- One cheek of the carriage that carries a 2 t truck's forks up its mast.
- Datum: the lower guide roller's axis; x forward, z up.
- Rollers: on welded stubs with 40 mm spigots, at z 0 and 355. Each presses with up to 26 kN, 27 mm out from the cheek's face.
- Tilt shaft: 35 mm, at x 50, z 450, in a greased bush of 42 mm outside diameter. It rocks by 5 degrees and pulls with 19.5 kN forward and 11 kN down.
- A 30 mm cross plate joins the two cheeks, x 10 to 40, z -53 to 275.
- The mast's cross ties end at x -75.
- At the top of its travel the carriage comes under a stop nose that reaches forward to x -42, underside at z 385. They should be 10 mm apart there, and meet if the forks catch on a rack.
- 400 a year.

The main forces act fore and aft or up and down, so the cheek is a flat plate: 25 mm S355, laser cut, with the bush hole finished for a press fit.

The bush sees √(19.5² + 11²) = 22 kN on 35 x 25 mm, about 26 MPa. At least 19 mm of metal surrounds its hole. A 6 mm drilling from the front edge brings grease to it.

The stop is part of the outline: a shoulder at z 375, from x -68 to -37. It lies 10 mm under the nose and 7 mm clear of the mast's ties. Above it the plate steps forward, 5 mm clear of the nose.

That step makes the weakest section in bending, 107 mm wide. The shaft pulls forward 75 mm above it and down 33 mm ahead of its middle, which gives 1.83 kN·m and 38 MPa in bending.

The highest stress comes from twist. The upper roller presses 27 + 12.5 = 39.5 mm from the cheek's middle plane, which gives 26 x 0.0395 = 1.03 kN·m. Just above the cross plate the cheek is 122 mm wide and sees 1.03 kN·m / (0.29 x 122 x 25²) = 46 MPa in shear. That equals 80 MPa in tension, under a quarter of the plate's 345 MPa yield.

The stubs' spigots sit in 40 mm holes, which place the rollers before welding.

The part in build123d (millimetres):

```python
"""Carriage side, drawn in the truck's coordinates: the lower roller's axis is at x 1000, y 1285. Here y is up, and z runs through the thickness."""

from build123d import *

STUB_SPIGOT = (40, 12)
OUTER_X = 1000
NEST_X = OUTER_X
NEST_TOP = 2905
MIDDLE_SECTION = (150, 40, 15)
NEST_REAR = NEST_X - MIDDLE_SECTION[0] / 2
TIE_T = 25
FREE_LIFT = 2300
LIFTED = 1090
CARRIAGE_T = 25
CARRIAGE_ROLLER_ZS = (1285, 1640)
CARRIAGE_STOP_X, CARRIAGE_STOP_GAP = 958, 10  # how far forward the mast's stop nose reaches, and the gap under it at the top of the carriage's travel
CARRIAGE_STOP_Z = NEST_TOP - TIE_T - CARRIAGE_STOP_GAP - (FREE_LIFT - LIFTED)
TILT_AT = (1050, 1735)
BUSH_D = 42
PX = (1, 0, 0)
NX = (-1, 0, 0)
PY = (0, 1, 0)
UP = (0, 0, 1)
CUT = Mode.SUBTRACT


def at(point, way=UP, x=None):
    """The place at a point, with the piece's z along way."""
    way = Vector(way)
    x = x or (PY if abs(way.X) > 0.9 else Vector(PX) - way * way.X)
    return Location(Plane(point, x_dir=x, z_dir=way))


def outline(points, plane=Plane.XY):
    """A sketch through corners (x, y) or (x, y, radius)."""
    area = sum(a[0] * b[1] - b[0] * a[1] for a, b in zip(points, [*points[1:], points[0]]))
    with BuildSketch(plane) as sketch:
        Polygon(*[p[:2] for p in points[::1 if area > 0 else -1]], align=None)
        for x, y, *radius in points:
            if radius:
                fillet(sketch.vertices().sort_by_distance((x, y, 0))[0], radius[0])
    return sketch.sketch


def boss(diameter, start, way, length, mode=Mode.ADD):
    with Locations(at(start, way)):
        Cylinder(diameter / 2, length, align=(Align.CENTER, Align.CENTER, Align.MIN), mode=mode)


def drill(diameter, start, way, depth):
    boss(diameter, start, way, depth, CUT)


def bosses(diameter, points, z0, z1, mode=Mode.ADD):
    with Locations(*[(x, y, z0) for x, y in points]):
        Cylinder(diameter / 2, z1 - z0, align=(Align.CENTER, Align.CENTER, Align.MIN), mode=mode)


def holes(diameter, points, z0=-1, z1=200):
    bosses(diameter, points, z0, z1, CUT)


TILT_NIPPLE_X = TILT_AT[0] + 40

with BuildPart() as plate:
    extrude(outline([(948, 1232, 15), (1070, 1232, 15), (1070, 1660), (TILT_NIPPLE_X, 1700, 20), (TILT_NIPPLE_X, 1775, 30), (1000, 1775, 30), (CARRIAGE_STOP_X + 5, 1700, 20), (CARRIAGE_STOP_X + 5, CARRIAGE_STOP_Z, 3),
                     (NEST_REAR + 7, CARRIAGE_STOP_Z, 3), (NEST_REAR + 7, 1610, 20), (948, 1570, 20)]), CARRIAGE_T)
    holes(STUB_SPIGOT[0], [(NEST_X, z) for z in CARRIAGE_ROLLER_ZS])
    holes(BUSH_D, [TILT_AT])
    drill(6, (TILT_NIPPLE_X, TILT_AT[1], CARRIAGE_T / 2), NX, TILT_NIPPLE_X - TILT_AT[0])

result = plate.part
```
